Design the buoyancy body that sits on the deck of a 14 kg underwater vehicle. Datum: deck surface, vehicle centre, x to port, y aft.

- Net lift of at least 3.5 kg in fresh water, at 100 m depth.
- Hull: a 110 mm tube along y, axis 18 mm above the deck, with 1.5 mm straps over it at y = ±66. Its dome reaches y = -202, and cables leave its stern cap at y = 152.
- Vertical thrusters: 94 mm ducts at (±108, 0), bolted outward to side plates whose inner faces are at x = ±159. Their 6 mm cables run inward to the hull, up to 50 mm above the deck, then turn aft and go down past the deck by y = 41.
- A sonar shelf rests on top at (109, -129), 83 mm above the deck. Its 4 mm leg hangs on the inside of the port side plate, down to 57 mm above the deck, and the leg's nuts reach in to x = 153.
- M6 screws come up through the deck at (±90, ±190).
- Screw heads up to 3 mm high stand on the deck around (±104, ±135), within 18 mm, and at x = ±88 and ±104, y = ±66.
- 50 a year.

At 100 m the pressure is 1 MPa. Subsea polyurethane foam of 240 kg/m³ crushes at about 4 MPa and can be milled without a mould. The body takes 1.3 kg of it, or 5.4 litres, and nets 4.1 kg of lift. Epoxy seals the cut cells, and yellow paint makes it easy to see.

It measures 312 x 410 x 83 mm, which leaves 3 mm to each side plate. The sides are bevelled over the upper 36 mm, which keeps them 4 mm off the sonar shelf's leg. A tunnel of 58 mm radius clears the hull by 3 mm and the straps by 1.5 mm. The foam over its crown is only 7 mm thick.

Wells of 51 mm radius leave 4 mm round the ducts and open sideways for their mountings. A 51 mm high way between the wells takes the cables. Notches 126 mm wide at both ends make room for dome and stern cables. Because both ends are alike, the float fits either way round.

Pockets 4 mm deep clear the screw heads. Four holes of 12.2 x 20 mm take bonded M6 inserts, as foam holds no thread.

The part in FreeCAD (millimetres):

```python
"""Float."""

import math

import FreeCAD as App
import Part
from FreeCAD import Vector

PLATE_T = 12
DECK_Z = 153
FLOAT_Z = DECK_Z + PLATE_T
FLOAT_W, FLOAT_L, FLOAT_H = 312, 410, 83
BEVEL_H, BEVEL_SIDE, BEVEL_END, FLOAT_R, RIM_R = 36, 18, 23, 8, 2
NOTCH_X, NOTCH_Y, PRONG_R = 63, 154, 18
NOTCH_R = 6.5  # inside corners of the end notches
WELL_X, WELL_R, WELL_MOUTH, WELL_LIP_R = 108, 51, 60, 3
TUNNEL_R = 58
CABLE_WAY_L, CABLE_WAY_H, CABLE_WAY_R = 100, 51, 11  # between the wells, the same fore and aft, so that the float fits either way round
FLOAT_SCREW, BUSH_D, BUSH_L = (90, 190), 12, 20  # bonded inserts M6
HEAD_ROOM, HEAD_ROOM_D = 4, 38  # over the screw heads on the deck
HULL_Z = 183
CRADLE_Y = 66
CRADLE_SCREW_X = (88, 104)
VECTOR_AT = (104, 135)
QUADRANTS = [(1, -1), (-1, -1), (1, 1), (-1, 1)]  # port bow, starboard bow, port stern, starboard stern


def float_plan():
    """The float from above: an end notch for the dome and one for the cables, and a well for each vertical thruster."""
    lip_y = WELL_MOUTH / 2 + WELL_LIP_R
    lip_dx = math.sqrt((WELL_R + WELL_LIP_R) ** 2 - lip_y**2)
    lip_angle = math.degrees(math.atan2(lip_y, lip_dx))
    # centre x, centre y, radius, start angle, end angle, from the well to the end notch
    arcs = [
        (WELL_X + lip_dx, lip_y, WELL_LIP_R, 180 + lip_angle, 270),
        (FLOAT_W / 2 - WELL_LIP_R, lip_y, WELL_LIP_R, 270, 360),
        (FLOAT_W / 2 - FLOAT_R, FLOAT_L / 2 - FLOAT_R, FLOAT_R, 0, 90),
        (NOTCH_X + PRONG_R, FLOAT_L / 2 - PRONG_R, PRONG_R, 90, 180),
        (NOTCH_X - NOTCH_R, NOTCH_Y + NOTCH_R, NOTCH_R, 0, -90),
    ]
    edges = []
    well_ends, notch_ends = {}, {}
    for sx, sy in QUADRANTS:
        last = None
        for x, y, r, start, end in arcs:
            p = []
            for angle in (start, (start + end) / 2, end):
                a = math.radians(angle)
                p.append(Vector(sx * (x + r * math.cos(a)), sy * (y + r * math.sin(a)), 0))
            if last is None:
                well_ends[sx, sy] = p[0]
            else:
                edges.append(Part.LineSegment(last, p[0]).toShape())
            edges.append(Part.Arc(*p).toShape())
            last = p[2]
        notch_ends[sx, sy] = last
    for s in (1, -1):
        edges.append(Part.Arc(well_ends[s, -1], Vector(s * (WELL_X - WELL_R), 0, 0), well_ends[s, 1]).toShape())
        edges.append(Part.LineSegment(notch_ends[-1, s], notch_ends[1, s]).toShape())
    return Part.Face(Part.Wire(Part.sortEdges(edges)[0]))


def make_float_skin():
    """The float's outer shape, standing on z = 0."""
    knee = FLOAT_H - BEVEL_H
    sections = []
    for z in (0, FLOAT_H):
        grow = (knee - z) / BEVEL_H
        x = FLOAT_W / 2 + BEVEL_SIDE * grow
        y = FLOAT_L / 2 + BEVEL_END * grow
        sections.append(Part.makePolygon([Vector(-x, -y, z), Vector(x, -y, z), Vector(x, y, z), Vector(-x, y, z), Vector(-x, -y, z)]))
    roof = Part.makeLoft(sections, True, True)
    roof = roof.makeFillet(FLOAT_R, [e for e in roof.Edges if e.CenterOfMass.z > 1])
    roof = roof.common(float_plan().extrude(Vector(0, 0, FLOAT_H + 1)))
    walls = [f for f in roof.Faces if min(v.Z for v in f.Vertexes) < 1]
    rim = [e for f in walls for e in f.Edges if min(v.Z for v in e.Vertexes) > 1]
    return roof.makeFillet(RIM_R, rim)


def make_tunnel():
    """Tunnel for the hull."""
    reach = NOTCH_Y + NOTCH_R + 1
    spring_z = HULL_Z - FLOAT_Z
    left, right = Vector(-TUNNEL_R, -reach, spring_z), Vector(TUNNEL_R, -reach, spring_z)
    arch = Part.Arc(left, Vector(0, -reach, spring_z + TUNNEL_R), right).toShape()
    sides = Part.makePolygon([right, Vector(TUNNEL_R, -reach, -1), Vector(-TUNNEL_R, -reach, -1), left])
    return Part.Face(Part.Wire([arch] + sides.Edges)).extrude(Vector(0, 2 * reach, 0))


def make_cradle_slot(sx, sy):
    """Room for the heads of two cradle screws."""
    r = BUSH_D / 2 + 1
    x0, x1 = sorted(sx * x for x in CRADLE_SCREW_X)
    y = sy * CRADLE_Y
    slot = Part.Wire([
        Part.LineSegment(Vector(x0, y - r, 0), Vector(x1, y - r, 0)).toShape(),
        Part.Arc(Vector(x1, y - r, 0), Vector(x1 + r, y, 0), Vector(x1, y + r, 0)).toShape(),
        Part.LineSegment(Vector(x1, y + r, 0), Vector(x0, y + r, 0)).toShape(),
        Part.Arc(Vector(x0, y + r, 0), Vector(x0 - r, y, 0), Vector(x0, y - r, 0)).toShape(),
    ])
    return Part.Face(slot).extrude(Vector(0, 0, HEAD_ROOM))


block = make_float_skin()
block = block.cut(make_tunnel())

# way for the vertical thrusters' cables
cable_way = Part.makeBox(2 * NOTCH_X, CABLE_WAY_L, CABLE_WAY_H, Vector(-NOTCH_X, -CABLE_WAY_L / 2, 0))
cable_way = cable_way.makeFillet(CABLE_WAY_R, [e for e in cable_way.Edges if e.BoundBox.ZLength > 1])
block = block.cut(cable_way)

for sx, sy in QUADRANTS:
    block = block.cut(Part.makeCylinder(HEAD_ROOM_D / 2, HEAD_ROOM, Vector(sx * VECTOR_AT[0], sy * VECTOR_AT[1], 0)))
    block = block.cut(make_cradle_slot(sx, sy))
    block = block.cut(Part.makeCylinder(BUSH_D / 2 + 0.1, BUSH_L, Vector(sx * FLOAT_SCREW[0], sy * FLOAT_SCREW[1], 0)))

result = block
Part.show(result)
```
